A small camera hangs between two metal walls of a quadcopter whose rotors shake it at about 520 Hz. This bush sits at the lower, adjustable camera screw and keeps metal from touching metal. Taking the wall's inner face as datum, the wall is 1.2 mm thick and the camera's side stands 1.4 mm inward. The wall has a slot 3.4 mm wide with 3.6 mm between its end centres. An M2 screw passes through and must be able to move over that whole 3.6 mm to set the tilt, then stay put. Outside, a recess 2.6 mm deep leaves room for bush and screw head. The screw carries at most 0.6 N in flight. The bush should go in by hand and stay in when the camera is out. Yearly need: 4,000.

Silicone is soft enough to take up the buzz and to be pushed in by hand, and moulding gives the whole shape in one shot.

The bush is a long grommet. Its inner flange is 1.4 mm thick, so it fills the gap to the camera exactly, and 5.2 mm wide, which overlaps the wall by 0.9 mm on each side. The neck matches the slot. The outer lip is 4.6 mm wide and 0.9 thick. It overlaps by only 0.6 mm, so it folds through the slot and then holds. Rounded outer edges of 0.5 mm help it in.

The screw's own slot is 1.8 mm wide, 0.2 less than the screw. The silicone grips it at any tilt, and the walls beside it are 0.8 mm thick. How much vibration it takes out must be tested with the real camera.

The part in CadQuery (millimetres):

```python
"""Slot damper."""

import cadquery as cq

M2 = 2
CHEEK_IN = 11.4
CHEEK_WEB = 12.6
CAMERA_SLOT = 3.6
CAMERA_W = 20
DAMPER_NECK, DAMPER_D, DAMPER_LIP, DAMPER_LIP_D = 3.4, 5.2, 0.9, 4.6
slot = CAMERA_SLOT

web, inner = CHEEK_WEB - CHEEK_IN, CHEEK_IN - CAMERA_W / 2

result = (
    cq.Workplane("XY", origin=(0, 0, -inner))
    .slot2D(slot + DAMPER_D, DAMPER_D)
    .extrude(inner)
    .faces(">Z").workplane()
    .slot2D(slot + DAMPER_NECK, DAMPER_NECK)
    .extrude(web)
    .faces(">Z").workplane()
    .slot2D(slot + DAMPER_LIP_D, DAMPER_LIP_D)
    .extrude(DAMPER_LIP)
    .faces("<Z or >Z").edges()
    .fillet(0.5)
    .faces(">Z").workplane()
    .slot2D(slot + M2 - 0.2, M2 - 0.2)
    .cutThruAll()
)
```
